This is the board on which a treadmill's belt slides and the runner lands. Distances are behind the deck's pivot line, x from the middle.

- The belt is 406 mm wide and runs over 42 mm rollers at 165 and 1,424; its upper run moves rearward.
- Four M6 countersunk bolts hold the board at x ±238, at 285 and 1,348. Rubber blocks support its edges at 742.
- Screws from above: x ±224 and ±266 at 1,364; x ±245 at 385, 720 and 1,050.
- Screws from below, 4.2 mm: x ±227 at 426 and 454; x 0 and ±180 at 246; x −243 at 600 and 646.
- A footfall of 2,450 N may land anywhere on the belt.
- Sweat drips on it.
- It should weigh under 12 kg and be cheap; 50,000 a year.

Low cost points to MDF, and between its ends the board could be made of it. The longest bay, from rubber block to rear bolts, is 606 mm, so a footfall gives 2,450 × 606 / 4 = 371 Nm. Over 566 mm of width and 18 mm of thickness that is 12 MPa, if the full width works; MDF is sold to bear about 20.

The ends are weaker. They are held only at x ±238, so a footfall in the middle of an end bends the board across its width: 2,450 × 476 / 4 = 292 Nm. At a free edge only a strip of about half that span, 238 mm, shares the load, which makes 23 MPa, more than MDF is sold to bear. So the board is birch plywood, 18 mm thick, which bears about 34 MPa even across its face grain. It costs more than MDF. A 15 mm board would see 33 MPa at its ends and leave next to nothing for local peaks. At 1,170 mm long, the board weighs about 8 kg.

It is routed, drilled and varnished, and its running face is sealed with phenolic resin against sweat and waxed for the belt. Holes from above all lie outside the belt's width. Those from below are blind, 15 mm deep, so the face under the belt stays whole.

The top front edge has a 3 mm chamfer, because the belt runs on to the board there. The board stops 28 mm short of the front roller and 19 mm short of the rear one. The bolt heads are countersunk.

The model, in CadQuery:

```python
"""Platform, of birch plywood. y runs forward from the deck's pivot line, so distances behind it are negative; z = 0 is the board's underside."""

import math
import cadquery as cq

SIDES = (1, -1)  # right, left
UPRIGHT_D = 70
LATCH_AT = 620
LATCH_OFF = 23
PLATFORM_T = 18
PLATFORM_HALF = 283
PLATFORM_REAR = -1384
PLATFORM_FRONT = -214
PLATFORM_R = 6
PLATFORM_CHAMFER = 3
SUPPORT_Y = (-1348, -285)
SUPPORT_BOLT_X = 238
BELT_W = 406
GUIDE_Y = -440
RAIL_SCREWS, HOOD_SCREW = [(224, -1364), (266, -1364), (245, -1050), (245, -720)], (245, -385)
LATCH_REACH = math.hypot(LATCH_AT, UPRIGHT_D / 2 + LATCH_OFF)

LATCH_PLATE_SCREWS = [(-243, -23), (-243, 23)]
GUIDE_X = BELT_W / 2 + 4
GUIDE_SCREWS = [(20, -14), (20, 14)]
GUARD_Y, GUARD_SCREWS = PLATFORM_FRONT - 16, [(x, -16) for x in (-180, 0, 180)]
PLATFORM_BOLTS = [(s * SUPPORT_BOLT_X, y) for y in SUPPORT_Y for s in SIDES]
TOP_PILOTS = [(s * x, y) for x, y in [*RAIL_SCREWS, HOOD_SCREW] for s in SIDES]
GUIDE_PILOTS = [(s * (GUIDE_X + x), GUIDE_Y + y) for s in SIDES for x, y in GUIDE_SCREWS] + [(x, GUARD_Y + y) for x, y in GUARD_SCREWS]
LATCH_PILOTS = [(x, y - LATCH_REACH) for x, y in LATCH_PLATE_SCREWS]
WOOD_PILOT, PILOT_DEPTH, CSK_D = 3, 15, 13.4

c = PLATFORM_CHAMFER
platform = (
    cq.Workplane("XY", origin=(0, PLATFORM_REAR, 0))
    .box(2 * PLATFORM_HALF, PLATFORM_FRONT - PLATFORM_REAR, PLATFORM_T, centered=(True, False, False))
    .edges("|Z")
    .fillet(PLATFORM_R)
    .copyWorkplane(cq.Workplane("XY", origin=(0, 0, PLATFORM_T)))
    .pushPoints(PLATFORM_BOLTS)
    .cskHole(6.6, CSK_D, 90)
    .pushPoints(TOP_PILOTS)
    .hole(WOOD_PILOT)
)

# blind, under the running face
pilots = cq.Workplane("XY").pushPoints(GUIDE_PILOTS + LATCH_PILOTS).circle(WOOD_PILOT / 2).extrude(PILOT_DEPTH)

# the belt runs on here
front_chamfer = (
    cq.Workplane("YZ")
    .polyline([(PLATFORM_FRONT - c, PLATFORM_T), (PLATFORM_FRONT, PLATFORM_T - c), (PLATFORM_FRONT, PLATFORM_T)])
    .close()
    .extrude(PLATFORM_HALF, both=True)
)

result = platform.cut(pilots).cut(front_chamfer)
```
